A gripper's flat base plate has to be fixed square to an upright wrist face. Two identical parts do it, one above the plate and one below.

Datum: the wrist face and the plate's mid-plane.
- The plate is 3 mm thick and its rear edge meets the wrist face. Two M3 screws pass through both parts and the plate, 8 mm ahead of the face and 6 mm to each side of the middle.
- Each part takes one M3 pan head screw into the wrist, on the centre line, 7 mm from the mid-plane. The head, 5.6 mm across, is on the claw's side and must sit flat.

If the arm jams, 0.70 N m bends this joint up or down, which is 50 N at each wrist screw. It is used indoors, and we need 20,000 a year.

The wrist screw's head sets the sheet. It lies 5.5 mm from the plate's surface, so its edge comes down to 2.7 mm. In 1.5 mm sheet with a 1.5 mm inside radius, the bend ends at 3.0 mm and has risen only 0.03 mm under the head's edge. In 2 mm sheet it would rise 0.5 mm and tilt the screw.

So the part is a small angle stamped from 1.5 mm 5052-H32, 20 mm wide, with a flat leg 12 mm long. The upright flange is half round and 9.5 mm high; the pair together make a nearly round flange. The wrist screw's hole starts only 0.9 mm past the end of the bend, where two thicknesses, 3 mm, are usual. Stamped in the flat blank, it would be pulled out of shape under the head, so it is pierced after bending, which takes one more press stroke. The program notes this at the hole. The two holes in the flat leg start 3.4 mm past the bend and are stamped in the blank.

With 50 N at the screw, 4.75 mm from the middle of the flat leg, the bend sees 238 N mm. Over 20 × 1.5² / 6 = 7.5 mm³ that is 32 MPa, so the thin sheet is strong enough. The flat leg's free corners have a 3 mm radius.

CAD program (CadQuery, mm):

```python
"""Claw foot. Two of these, one on each face of the claw plate, form its round flange.

y = 0 is the wrist face; z = 0 is the plate's surface, 1.5 mm from its mid-plane.
"""

import cadquery as cq

M3_HOLE = 3.2
CLUSTER_CIRCLE = 14  # the wrist screws stand on it, 7 mm to each side of the plate's mid-plane
CLAW_SHEET = 3
FOOT_SHEET = 1.5  # thin enough that the flange screw's head clears the bend
FOOT_WIDTH = 20
FOOT_LENGTH = 12
FOOT_HEIGHT = 9.5
FOOT_CORNER = 3
FOOT_HOLES = (8, 6)  # along, to each side

t, half, tangent = FOOT_SHEET, FOOT_WIDTH / 2, 2 * FOOT_SHEET
section = (
    cq.Workplane("YZ")
    .moveTo(tangent, 0)
    .lineTo(FOOT_LENGTH, 0)
    .lineTo(FOOT_LENGTH, t)
    .lineTo(tangent, t)
    .tangentArcPoint((t, tangent), relative=False)
    .lineTo(t, FOOT_HEIGHT + t)
    .lineTo(0, FOOT_HEIGHT + t)
    .lineTo(0, tangent)
    .tangentArcPoint((tangent, 0), relative=False)
    .close()
)
foot = section.extrude(half, both=True).edges("|Z and >Y").fillet(FOOT_CORNER)

face = (
    cq.Workplane("XZ")
    .moveTo(half, tangent)
    .threePointArc((0, FOOT_HEIGHT), (-half, tangent))
    .lineTo(-half, 0)
    .lineTo(half, 0)
    .close()
    .moveTo(0, (CLUSTER_CIRCLE - CLAW_SHEET) / 2)  # pierce this hole after bending: it starts only 0.9 past the bend
    .circle(M3_HOLE / 2)
    .extrude(-FOOT_LENGTH)
)
foot = foot.intersect(face)

holes = (
    cq.Workplane("XY", origin=(0, FOOT_HOLES[0], 0))
    .rarray(2 * FOOT_HOLES[1], 1, 2, 1)
    .circle(M3_HOLE / 2)
    .extrude(t)
)

result = foot.cut(holes)
```
